Tethers get changed often, so the crawler's aluminium tail needs a tough threaded mouth that the tether's coupling screws into.

Datum is the shoulder on the tail's barrel, measuring backward. The barrel is 46 mm across at the shoulder. Behind it stands an M30 x 1.5 thread from 2.5 to 8 mm, where the barrel ends. A socket sits on that end, with a flange 27 mm across up to 10 and a body 18 mm across up to 15.5. The coupling has a male M30 x 1.5 thread and wants at least 8 mm of length beyond the barrel's end.

The coupling pulls with up to 1.5 kN when a stuck crawler is hauled out backward, past pipe joints. The outside should not exceed the barrel. Sewage and grit; a hook spanner is at hand. Make 150 a year.

Barrel and coupling have the same thread, so one M30 x 1.5 runs right through and is cut in one operation. The ring is 18 mm long. The barrel takes the first 8 mm, and 10 are left beyond it, 8 of them past the socket's flange.

Stainless 316 stands up to grit and repeated coupling, which would soon wear an aluminium thread.

The barrel's side is the shorter grip, with about 4.5 mm of full thread. The pull shears it with 1,500 / (π x 28.4 x 4.5 / 2) = 7.5 MPa, so strength is no concern. Thread lock keeps this joint shut when the coupling is undone.

Outside, the ring begins flush with the barrel at 46 mm and tapers to 39 by 9 mm. Hauled backward, it rides over pipe joints without a square edge to catch.

Six blind holes, 4 mm across and 2 deep, take the hook spanner. They leave 2.5 mm of wall over the thread.

The part in FreeCAD (millimetres):

```python
"""End ring. Set on the barrel with thread lock; the tether's coupling takes the rest of its thread."""

import FreeCAD as App
import Part
from FreeCAD import Vector

BARREL_D = 46
END_D, END_CONE, END_L, END_HOLE_AT, END_THREAD = 39, 9, 18, 13.5, (30, 1.5)  # the tether's coupling is M30 x 1.5


def half_section(*corners):
    """The half section of a round piece. A corner is (diameter, z)."""
    points = [Vector(d / 2, 0, z) for d, z in corners]
    return Part.Face(Part.makePolygon(points + points[:1]))


def drilled(shape, d, depth):
    hole = Part.makeCylinder(d / 2, depth, Vector(END_D / 2, 0, END_HOLE_AT), Vector(-1, 0, 0))
    return shape.cut([hole.rotated(Vector(0, 0, 0), Vector(0, 0, 1), i * 60) for i in range(6)])


ring = half_section(
    (END_THREAD[0], 0),
    (BARREL_D, 0),
    (BARREL_D, 1.5),
    (END_D, END_CONE),
    (END_D, END_L - 1),
    (END_D - 2 * 1, END_L),
    (END_THREAD[0] + 2 * 0.5, END_L),
    (END_THREAD[0], END_L - 0.5),
).revolve(Vector(0, 0, 0), Vector(0, 0, 1), 360)
ring = drilled(ring, 4, 2)

result = ring
Part.show(result)
```
